The wrist of a small robot arm tilts about a cross axis and carries the servo that rolls the tool. This part spans the forearm's end and holds that servo. Datum: the tilt axis, and the plane midway between the part's two bearing points.

- Driven side: a 21 mm servo horn, face 29.5 mm from the middle plane, four M2 threads on a 14 mm circle. Its centre screw, with a 5.6 mm head, is reached from outside.
- Free side: flanged bearing, 8 mm outside, fitted from outside; inner face of the part at 29.5 mm.
- Roll servo: lies crosswise, centred, shaft forward, lead end toward the driven side. Case 40.3 × 20 mm; ears 53.6 mm long, 26.6 mm above its bottom, with holes on 48 × 10 mm. A lead boot, 4 mm thick with a 6.4 mm collar, stands out 5 mm near the bottom.
- The forearm's end sweeps an 18.4 mm radius.
- Torque: 1.08 N m. 1,500 a year.

The two pivot holes must be in line, so the fork is one piece: 2 mm 5052-H32, laser-cut and folded twice. The pivot holes are reamed to 7.99 mm after folding. One takes the bearing, the other lets a screwdriver reach the horn's screw.

The servo's bottom lies 26.6 mm behind its ears and must clear the 18.4 mm sweep. That asks for 45 mm; the front face stands at 47 mm and leaves 2 mm. Bends of 2 mm inside radius leave 55 mm of flat for the 53.6 mm ears.

The servo enters from the front, bottom first. A notch for its boot runs from the window through the bend and 2 mm into the driven cheek. The ear threads are M3 and lie 1.5 mm from that notch.

Each cheek narrows to about 12 mm in front of the pivot. At 1.08 N m that is 6 × 1,080/(2 × 12²) = 23 MPa, far below yield.

The model, in CadQuery:

```python
"""Wrist fork. Pitch axis on z, horn cheek at +z, idler cheek at -z."""

from math import cos, hypot, radians, sin
import cadquery as cq

SHEET = 2
BEND_R = 2
EDGE_R, SLOT_R = 1.5, 1  # the cheeks' corners take twice EDGE_R; slots and notch take SLOT_R
M3 = 3
M2_CLOSE = 2.1
LEAD_IN = 0.4
IDLER_PRESS = 0.01
SHAFT_OFFSET = 10  # from the middle of the case toward the lead
EAR_PITCH = (48, 10)
SERVO_WINDOW, SERVO_WINDOW_R = (41, 20.5), 0.8  # standard-size servo bay
BOOT_D = 4
BOOT_NOTCH_W = BOOT_D
BOOT_MOUTH_W, BOOT_MOUTH_END = 7.2, 12.6  # the notch's wider mouth passes the boot's collar
HORN_PCD = 14
UPPER_GAP = 55
IDLER_OD = 8
IDLER_SEAT_D = IDLER_OD - IDLER_PRESS  # reamed; a light fit, as the flange and the clamped inner ring keep the bearing in
PIVOT_L = 6
WRIST_PIVOT_L = 10
FORK_L = 47  # the roll servo's bottom clears the forearm's nose by 2 mm
FORK_IN = (UPPER_GAP + WRIST_PIVOT_L - PIVOT_L) / 2
FORK_OUT = FORK_IN + SHEET
FORK_HUB_R, FORK_WEB_H = 10.5, 26
FORK_BEND_X = FORK_L - SHEET - BEND_R
FORK_TOP = [(7, -10.5), (11, -3), (26, -3), (40, -10.5)]
FORK_BOTTOM = [(35, 10.5), (31, 13), (18, 13), (12, 8.5), (6, 10.5)]
FORK_SLOT_AT, FORK_SLOT = (23, 5), (15, 3.5)
FORK_WEB_TAPER = 3
FORK_NOTCH_L = 2  # the boot's notch runs through the bend and so far into the horn cheek


def polar(radius, angle, centre=(0, 0)):
    return (centre[0] + radius * cos(radians(angle)), centre[1] + radius * sin(radians(angle)))


def both_sides(half):
    """An outline from its half at +y, anticlockwise."""
    return [(x, -y) for x, y in half] + half[::-1]


def circle_of(diameter, count, start=0, centre=(0, 0)):
    return [polar(diameter / 2, start + 360 * k / count, centre) for k in range(count)]


def upright_edges(part, points):
    return part.edges("|Z").filter(
        lambda edge: any(hypot(edge.Center().x - x, edge.Center().y - y) < 0.01 for x, y in points)
    )


HORN_HOLES = circle_of(HORN_PCD, 4)


def boot_notch(end):
    """At the lead end of the window of a servo whose shaft is at the origin."""
    mouth = SERVO_WINDOW[0] / 2 - SHAFT_OFFSET
    return both_sides([(0, BOOT_MOUTH_W / 2), (mouth, BOOT_MOUTH_W / 2), (BOOT_MOUTH_END, BOOT_NOTCH_W / 2),
                       (end, BOOT_NOTCH_W / 2)])


FORK_WEB_HALF_W = FORK_IN - BEND_R
FORK_WEB = cq.Plane(origin=(FORK_L, 0, 0), xDir=(0, 0, 1), normal=(1, 0, 0))


def fork_cheek():
    top = [(0, -FORK_HUB_R), *FORK_TOP, (FORK_BEND_X, -FORK_HUB_R)]
    bottom = [(FORK_BEND_X, FORK_HUB_R), *FORK_BOTTOM, (0, FORK_HUB_R)]
    cheek = (
        cq.Workplane("XY")
        .polyline(top + bottom)
        .threePointArc((-FORK_HUB_R, 0), top[0])
        .close()
        .extrude(SHEET)
    )
    cheek = upright_edges(cheek, FORK_TOP + FORK_BOTTOM).fillet(2 * EDGE_R)
    slot = (
        cq.Workplane("XY", origin=(*FORK_SLOT_AT, 0))
        .rect(*FORK_SLOT)
        .extrude(SHEET)
        .edges("|Z")
        .fillet(SLOT_R)
    )
    seat = cq.Workplane("XY").circle(IDLER_SEAT_D / 2).extrude(SHEET)
    return cheek.cut(slot).cut(seat)


def fork_web():
    """Across the wrist: the roll servo lies in its middle, lead toward the horn cheek."""
    shoulder = FORK_WEB_HALF_W - FORK_WEB_TAPER
    web = (
        cq.Workplane(FORK_WEB)
        .polyline(both_sides([(-FORK_WEB_HALF_W, FORK_HUB_R), (-shoulder, FORK_WEB_H / 2),
                              (shoulder, FORK_WEB_H / 2), (FORK_WEB_HALF_W, FORK_HUB_R)]))
        .close()
        .extrude(-SHEET)
    )
    window = cq.Workplane(FORK_WEB).rect(*SERVO_WINDOW).extrude(-SHEET).edges("|X").fillet(SERVO_WINDOW_R)
    return web.cut(window)


def fork_notch(end):
    """The roll servo's boot notch, from the middle of the web."""
    return (
        cq.Workplane(FORK_WEB)
        .center(SHAFT_OFFSET, 0)
        .polyline(boot_notch(end - SHAFT_OFFSET))
        .close()
        .extrude(-outer_r)
    )


outer_r = BEND_R + SHEET
bend_centre = (FORK_BEND_X, FORK_WEB_HALF_W)
bend = (
    cq.Workplane("XZ")
    .moveTo(FORK_BEND_X + BEND_R, FORK_WEB_HALF_W)
    .lineTo(FORK_L, FORK_WEB_HALF_W)
    .threePointArc(polar(outer_r, 45, bend_centre), (FORK_BEND_X, FORK_OUT))
    .lineTo(FORK_BEND_X, FORK_IN)
    .threePointArc(polar(BEND_R, 45, bend_centre), (FORK_BEND_X + BEND_R, FORK_WEB_HALF_W))
    .close()
    .extrude(FORK_HUB_R, both=True)
)
cheek = fork_cheek()
fork = (
    fork_web()
    .union(bend)
    .union(bend.mirror("XY"))
    .union(cheek.translate((0, 0, FORK_IN)))
    .union(cheek.translate((0, 0, -FORK_OUT)))
)

notch_end = (
    cq.Workplane("XY", origin=(FORK_BEND_X, 0, FORK_IN))
    .rect(2 * FORK_NOTCH_L, BOOT_NOTCH_W)
    .extrude(SHEET)
    .edges("|Z")
    .fillet(SLOT_R)
)
fork = fork.cut(fork_notch(FORK_OUT + SLOT_R)).cut(notch_end)

horn_holes = (
    cq.Workplane("XY", origin=(0, 0, FORK_IN))
    .pushPoints(HORN_HOLES)
    .circle(M2_CLOSE / 2)
    .extrude(SHEET)
)
fork = fork.cut(horn_holes)

fork = (
    fork.faces("<Z")
    .edges("%CIRCLE")
    .filter(lambda edge: abs(edge.radius() - IDLER_SEAT_D / 2) < 1e-3)
    .chamfer(LEAD_IN)
)

ear_holes = cq.Workplane(FORK_WEB).rarray(*EAR_PITCH, 2, 2).circle(M3 / 2).extrude(-SHEET)
fork = fork.cut(ear_holes)

result = fork
```
